Current enters and leaves a bank of FeCrAl resistor grids through a terminal on each end grid, 400 A for 10 s or 15 A without limit. On one side it lies against the grid's 48 mm square ear, centred on a tie rod whose insulating sleeve is 16 mm in diameter, and it must be joined so that the current doesn't depend on the rod's clamp; on the other it takes a copper bar 30 mm wide, upright, with two M10 bolts 80 mm out from the rod's axis and 15 mm above and below it. Earthed steel stands 189 mm out from that axis and must keep 90 mm of air, the end grid rises by up to 600 K in a fault, and the yearly quantity is 480.

This plate links a very hot grid to a copper joint that should stay cool. Stainless 304 suits both ends: it can be welded to the FeCrAl ear, and it conducts heat poorly over the 41 mm between the ear's tip and the bar.

It is 60 mm high, which gives the two bolts 15 mm to each edge and stands 6 mm above and below the ear, a step for the weld. At 3 mm thick its weakest section, through the two 11 mm bolt holes, has (60 - 22) x 3 = 114 mm². That means 400 / 114 = 3.5 A/mm², and ten seconds add only (3.5e6)² x 0.72e-6 x 10 / (7900 x 500) = about 22 K.

The plate ends 95 mm from the rod's axis, level with the bar's edge, and leaves 94 mm of air to earthed steel. The 17 mm hole clears the sleeve by 0.5 mm all round.

It is flat, so laser cutting gives the whole shape, and tumbling takes off the burrs that would hold the bar away.

The part in build123d (millimetres):

```python
"""Bank terminal."""

from build123d import *

NEUTRAL_X = -312
LEGS = 20
STRIP = 12
SLOT = 12
EAR = 48
LEG_PITCH = STRIP + SLOT
GRID_W = LEGS * LEG_PITCH - SLOT
ROD_X = (GRID_W + EAR) / 2
STACK_BORE = 17
TERMINAL_T = 3
TERMINAL_H = 60
BANK_X = 26
BAR_W = 30
BAR_HOLE = 11
BAR_PITCH = 30
LAP_HOLES = (-BAR_PITCH / 2, BAR_PITCH / 2)


def grid(us, vs):
    return [(u, v) for u in us for v in vs]


def outline(points):
    """A polygon; a third number rounds that corner."""
    with BuildSketch() as sketch:
        Polygon(*[p[:2] for p in points], align=None)
        for u, v, radius in (p for p in points if len(p) == 3):
            fillet(sketch.vertices().sort_by_distance((u, v, 0))[0], radius)
    return sketch.sketch


reach = NEUTRAL_X - BANK_X + ROD_X
with BuildPart() as terminal:
    with BuildSketch():
        add(outline([(reach - BAR_W / 2, -TERMINAL_H / 2, 5), (EAR / 2, -TERMINAL_H / 2, 20), (EAR / 2, TERMINAL_H / 2, 20), (reach - BAR_W / 2, TERMINAL_H / 2, 5)]))
        Circle(STACK_BORE / 2, mode=Mode.SUBTRACT)
        with Locations(*grid([reach], LAP_HOLES)):
            Circle(BAR_HOLE / 2, mode=Mode.SUBTRACT)
    extrude(amount=TERMINAL_T)

result = terminal.part
```
